In a small servo this shaft takes 3.43 N·m from the last pinion to a user's disc, while a link pulls sideways with 170 N at the shaft's top, z 35.8. Its 6 mm bearings lie at z 15.7 to 19.2 and z 27.7 to 31.2, the upper one in a lid that lifts off. The pinion stands 11 mm away and has 12 teeth of module 0.4, shifted by +0.4, from z 19.4 to 24.6; a Ø14.5 wheel turns on the same axis directly above them. The disc has a 25-tooth, Ø5.9 spline and an M3 × 6 screw, and from below a magnet holder with a Ø3.02 stem, 6.5 mm long, goes into the end at z 15.5 without swelling the bearing. Yearly need: 3,000.

The 11 mm centre distance and the module give a gear of 43 teeth, shifted by -0.4. It carries 3.43 / 0.0086 = 400 N, about 700 MPa at the root over its 4.8 mm face. I cut gear and shaft in one piece from 16MnCr5: turned, hobbed, hardened at the gear and ground on the journals.

The lower journal is 6.004 for a press fit. The upper one is 5.995, so the lid slides off, with 0.1 mm of end float. Between them the shaft is Ø7, because the wheel above the gear comes within 3.8 mm of the axis.

The spline's grooves are cut and run out into a Ø5.3 neck. With the M3 thread inside, the neck sees 131 MPa of shear at full torque. The lower hole is Ø3.2 through the journal and narrows to Ø3 inside the gear, so the stem grips only where no bearing sits.

CAD program (build123d, mm):

```python
"""Output shaft."""

import math
from typing import NamedTuple
from build123d import *

LEAD = 0.3  # lead-in of the lower journal and of the stem's hole


class Thread(NamedTuple):
    d: float
    pitch: float
    depth: float
    drilled: float

    @property
    def core(self):
        return round(self.d - self.pitch, 2)


HORN_THREAD = Thread(3, 0.5, 6.8, 7.8)  # for the M3 x 6 screw of the driven disc
LEDGE_Z = 27.7
WELL_FLOOR_Z = 19.2


class Gear(NamedTuple):
    module: float
    teeth: int
    shift: float
    backlash: float

    @property
    def pitch_d(self):
        return self.module * self.teeth

    @property
    def tip_d(self):
        return self.pitch_d + 2 * self.module * (1 + self.shift)

    @property
    def root_d(self):
        return self.pitch_d - 2 * self.module * (1.25 - self.shift)


def gear_pair(module, pinion_teeth, wheel_teeth, backlash):
    return Gear(module, pinion_teeth, SHIFT, PINION_BACKLASH), Gear(module, wheel_teeth, -SHIFT, backlash - PINION_BACKLASH)


PRESSURE_ANGLE, SHIFT, PINION_BACKLASH = 20, 0.4, 0.008
THIRD_PINION, OUTPUT_GEAR = gear_pair(0.4, 12, 43, 0.016)
OUTPUT_FACE = 4.8
OUTPUT_GEAR_Z = 19.5
SPLINE_TEETH, SPLINE_D, SPLINE_ROOT_D, SPLINE_TOP_Z, SPLINE_CHAMFER = 25, 5.9, 5.4, 35.8, 0.25
NECK_D, NECK_R, NECK_Z = 5.3, 0.5, 31.65  # the spline's grooves run out into this neck
SHAFT_END_Z = 15.5
SHAFT_FLOAT = 0.1
SHOULDER_D = 7
SHOULDER_R = 0.5
LOWER_JOURNAL_D = 6.004  # k5; seat and journal take 0.005 of the bearing's 0.008 to 0.013 of clearance
UPPER_JOURNAL_D = 5.995  # g5, so that the cover lifts off
STEM_D = 3
STEM_HOLE_DEPTH = 7.5
STEM_FREE_D = 3.2  # the stem passes free through the journal and grips inside the gear, so it doesn't swell the bearing
DOWN = (Align.CENTER, Align.CENTER, Align.MAX)
UPPER_SHOULDER_Z = LEDGE_Z - SHAFT_FLOAT  # the case screws put no load on the bearings
STEM_FREE_DEPTH = OUTPUT_GEAR_Z - SHAFT_END_Z


def polar(centre, radius, degrees):
    return centre[0] + radius * math.cos(math.radians(degrees)), centre[1] + radius * math.sin(math.radians(degrees))


OUTPUT_AT = (0, 0)


def gear_outline(gear):
    """Involute teeth, the first one on +x."""
    def involute(angle):
        return math.tan(angle) - angle

    pressure = math.radians(PRESSURE_ANGLE)
    base, root, tip = gear.pitch_d / 2 * math.cos(pressure), gear.root_d / 2, gear.tip_d / 2
    thickness = gear.module * (math.pi / 2 + 2 * gear.shift * math.tan(pressure)) - gear.backlash
    start = max(base, root)
    radii = [start + (tip - start) * (k / 5) ** 1.5 for k in range(6)]
    flank = [(r, math.degrees(thickness / gear.pitch_d + involute(pressure) - involute(math.acos(min(base / r, 1))))) for r in radii]
    left, right = ([polar((0, 0), r, side * half) for r, half in flank] for side in (1, -1))
    with BuildSketch() as tooth:
        with BuildLine():
            Spline(*right)
            ThreePointArc(right[-1], (tip, 0), left[-1])
            Spline(*left)
            Polyline(left[0], (0, 0), right[0])
        make_face()
        Circle(root - gear.module, mode=Mode.SUBTRACT)
    with BuildSketch() as outline:
        Circle(root)
        with PolarLocations(0, gear.teeth):
            add(tooth.sketch)
    return outline.sketch


def level(z, outline):
    return Plane.XY.offset(z) * outline


def drilled(diameter, depth):
    """A blind hole from z = 0 downward, with the drill's point."""
    with BuildPart() as hole:
        with BuildSketch(Plane.XZ):
            Polygon((0, 0), (0, -depth - diameter / 2 * math.tan(math.radians(20))), (diameter / 2, -depth), (diameter / 2, 0), align=None)
        revolve(axis=Axis.Z)
    return hole.part


def tapped(thread):
    """A blind tapped hole from z = 0 downward."""
    with BuildPart() as hole:
        add(drilled(thread.core, thread.drilled))
        Cylinder(thread.d / 2, thread.depth, align=DOWN)
    return hole.part


def countersink(mouth_d, hole_d):
    """The 90 degree lead-in of a hole, from z = 0 downward."""
    with BuildPart() as sink:
        Cone(hole_d / 4, mouth_d / 2, mouth_d / 2 - hole_d / 4, align=DOWN)
    return sink.part


def at_height(z, places, upside_down=False):
    return [Location((x, y, z), (180 * upside_down, 0, 0)) for x, y in places]


def rims(part, z, diameter):
    return [e for e in part.edges().filter_by(GeomType.CIRCLE) if abs(e.arc_center.Z - z) < 1e-4 and abs(2 * e.radius - diameter) < 1e-4]


def spline_groove():
    """The section of one 90 degree groove, on +x."""
    reach = SPLINE_D - SPLINE_ROOT_D
    with BuildSketch() as groove:
        Polygon((SPLINE_ROOT_D / 2, 0), (SPLINE_ROOT_D / 2 + reach, -reach), (SPLINE_ROOT_D / 2 + reach, reach), align=None)
    return groove.sketch


lower, upper, shoulder, spline = LOWER_JOURNAL_D / 2, UPPER_JOURNAL_D / 2, SHOULDER_D / 2, SPLINE_D / 2
with BuildPart() as shaft:
    with BuildSketch(Plane.XZ):
        Polygon((0, SHAFT_END_Z), (lower - LEAD, SHAFT_END_Z), (lower, SHAFT_END_Z + LEAD), (lower, WELL_FLOOR_Z),
                (shoulder, WELL_FLOOR_Z), (shoulder, UPPER_SHOULDER_Z), (upper, UPPER_SHOULDER_Z), (upper, NECK_Z), (spline, NECK_Z),
                (spline, SPLINE_TOP_Z - SPLINE_CHAMFER), (spline - SPLINE_CHAMFER, SPLINE_TOP_Z), (0, SPLINE_TOP_Z), align=None)
        with Locations((NECK_D / 2 + NECK_R, NECK_Z)):
            Circle(NECK_R, mode=Mode.SUBTRACT)
    revolve(axis=Axis.Z)
    with BuildSketch(Plane.XY.offset(NECK_Z)):
        with PolarLocations(0, SPLINE_TEETH):
            add(spline_groove())
    extrude(amount=SPLINE_TOP_Z - NECK_Z, mode=Mode.SUBTRACT)
    extrude(level(OUTPUT_GEAR_Z, gear_outline(OUTPUT_GEAR)), OUTPUT_FACE)
    fillet(rims(shaft, OUTPUT_GEAR_Z + OUTPUT_FACE, SHOULDER_D), SHOULDER_R)
    with Locations((0, 0, SPLINE_TOP_Z)):
        add(tapped(HORN_THREAD), mode=Mode.SUBTRACT)
    with Locations(*at_height(SHAFT_END_Z, [OUTPUT_AT], upside_down=True)):
        add(drilled(STEM_D, STEM_HOLE_DEPTH), mode=Mode.SUBTRACT)
        add(drilled(STEM_FREE_D, STEM_FREE_DEPTH), mode=Mode.SUBTRACT)
        add(countersink(STEM_FREE_D + 2 * LEAD, STEM_FREE_D), mode=Mode.SUBTRACT)

result = shaft.part
```
